A motor rotor has 28 poles at equal spacing, and this is one of them. It is bonded to a steel ring of 61.1 mm outside diameter and 13.5 mm length, with 0.3 mm end chamfers. The stator's bore is 66 mm. The rotor must run 0.3 mm clear of it, with a 0.05 mm retaining band over the magnets that must not ride on sharp end edges. Between each two poles sits another magnet, 3.1 degrees wide and pushed in from outside, which must reach the ring. Peak torque is 4.2 N m for the whole rotor, speed is up to 3,000 rpm, and the magnets run at about 80 C in damp air. That makes 280,000 pieces a year.

Little radius is left for the field, which calls for sintered NdFeB in a grade that holds at 80 C, plated against damp. It is magnetised radially, and neighbours face opposite ways.

The gap and the band put the outer face at 65.3 mm diameter. With 0.05 mm of glue on the ring, the magnet is 2.05 mm thick.

Poles repeat every 12.86 degrees. After the 3.1 degree neighbour, 9.76 remain; I take 9.4. That leaves about 0.1 mm at each flank for plating and glue, so the neighbour can still seat on the ring.

A pole's share of the peak is about 5 N on 65 mm² of glue, under 0.1 MPa. The outer end edges have 0.2 mm chamfers, clear of the band.

Each piece is sliced from a block, with the block's orientation through its thickness, and both radii are ground. At this quantity that is expensive.

The part in build123d (millimetres):

```python
"""Magnet. Pole, magnetised radially; neighbours face opposite ways."""

from build123d import *

ROTOR_LENGTH = 13.5
RING_D = 61.1
MAGNET_D = 65.3
GLUE = 0.05
MAGNET_ARC = 9.4
MAGNET_CHAMFER = 0.2
arc = MAGNET_ARC

with BuildPart() as magnet:
    with BuildSketch(Plane.XZ.rotated((0, 0, -arc / 2))) as section:
        with Locations((RING_D / 2 + GLUE, 0)):
            Rectangle((MAGNET_D - RING_D) / 2 - GLUE, ROTOR_LENGTH, align=Align.MIN)
        chamfer(section.vertices().group_by(Axis.X)[-1], MAGNET_CHAMFER)
    revolve(revolution_arc=arc)

result = magnet.part
```
